In a toy's mist unit, this part keeps a 16 mm atomiser disc and its silicone ring in the water tank, first by itself during assembly and then clamped for good. Measured from the disc's axis and the tank's front face, the ring is 19 mm outside and 12 mm inside and must be pushed in flush, from 3.7 to 3.1 mm thick, against a further 0.6 N from a wick spring. The tank has two 2 mm pegs at x = ±11.1, y = −3.4, standing 3.5 mm proud, and 2 mm screws pass at x = ±13.1, y = 0. The panel in front bears on bosses 1.5 mm from the tank's face, four of them 2 mm across on a 9.8 mm radius. Mist leaves through an 8.3 mm tube on the axis, and two 0.7 mm leads come off the disc 5.4 mm above the axis. The part gets wet; the yearly need is 200,000.

The gap between tank and panel bosses sets a flat plate 1.5 mm thick. A plate that thin would bow under the silicone's push if only its ears were held, but the four bosses back it close to the ring, so it needs no ribs. It is a simple ABS moulding with all its holes in the direction of draw.

To hold by itself before the screws go in, it grips the tank's pegs: the holes are 1.96 mm on 2 mm pegs, with a 0.3 mm lead-in on the tank's side. The screws pass freely through 2.3 mm holes in two ears. The middle opening narrows from 10.2 mm at the disc to 9 mm at the tube, which leaves the vibrating centre free and covers the silicone all round but for one slot. This slot, 3.2 mm wide, runs upwards from the opening and lets the leads out without pinching them.

The part in OpenSCAD (millimetres):

```openscad
// Disc retainer. Pressed on the tank's pegs, it holds disc and wick against the spring until the screws go in.
//
// z runs forward along the disc's axis from the panel's outer face, so the tank's front face lies at z = -4.5; y is up.

$fn = 96;

CLEAR_2 = 2.3;
BOSS_2 = 4.4;
EAR_X = 13.1;
BORE_R = 4.3;
RETAINER_Z = -3;
TANK_Z = -4.5;
TANK_R = 11;
SEAL_BORE = 12;
TANK_PEGS = [[-11.1, -3.4], [11.1, -3.4]];
TANK_PEG_D = 2;
eps = 0.01;

// A block with upright edges rounded by r.
module block(x0, x1, y0, y1, root, tip, r) {
    translate([0, 0, root])
        linear_extrude(tip - root)
            offset(r = r)
                translate([x0 + r, y0 + r])
                    square([x1 - x0 - 2 * r, y1 - y0 - 2 * r]);
}

// A section of (radius, height) revolved about z.
module turned(points) {
    rotate_extrude() polygon(points);
}

// A through hole d across, with a lead-in at its lower end.
module peg_hole(d, size) {
    turned([
        [0, TANK_Z - eps],
        [d / 2 + size, TANK_Z - eps],
        [d / 2 + size, TANK_Z],
        [d / 2, TANK_Z + size],
        [d / 2, RETAINER_Z + eps],
        [0, RETAINER_Z + eps]
    ]);
}

module ears() {
    for (x = [-EAR_X, EAR_X])
        translate([x, 0]) children();
}

module eared_ring(z0, z1) {
    translate([0, 0, z0])
        linear_extrude(z1 - z0)
            difference() {
                union() {
                    circle(TANK_R);
                    hull() ears() circle((BOSS_2 + 0.2) / 2);
                    for (p = TANK_PEGS)
                        translate(p) circle(BOSS_2 / 2);
                }
                ears() circle(CLEAR_2 / 2);
            }
}

difference() {
    eared_ring(TANK_Z, RETAINER_Z);
    for (p = TANK_PEGS)
        translate(p) peg_hole(TANK_PEG_D - 0.04, 0.3);
    turned([
        [0, TANK_Z - eps],
        [BORE_R + 0.8, TANK_Z - eps],
        [BORE_R + 0.8, TANK_Z],
        [BORE_R + 0.2, RETAINER_Z],
        [BORE_R + 0.2, RETAINER_Z + eps],
        [0, RETAINER_Z + eps]
    ]);
    block(-1.6, 1.6, 0, SEAL_BORE / 2 + 1, TANK_Z - eps, RETAINER_Z + eps, 0.5);  // way out for the disc's leads
}
```
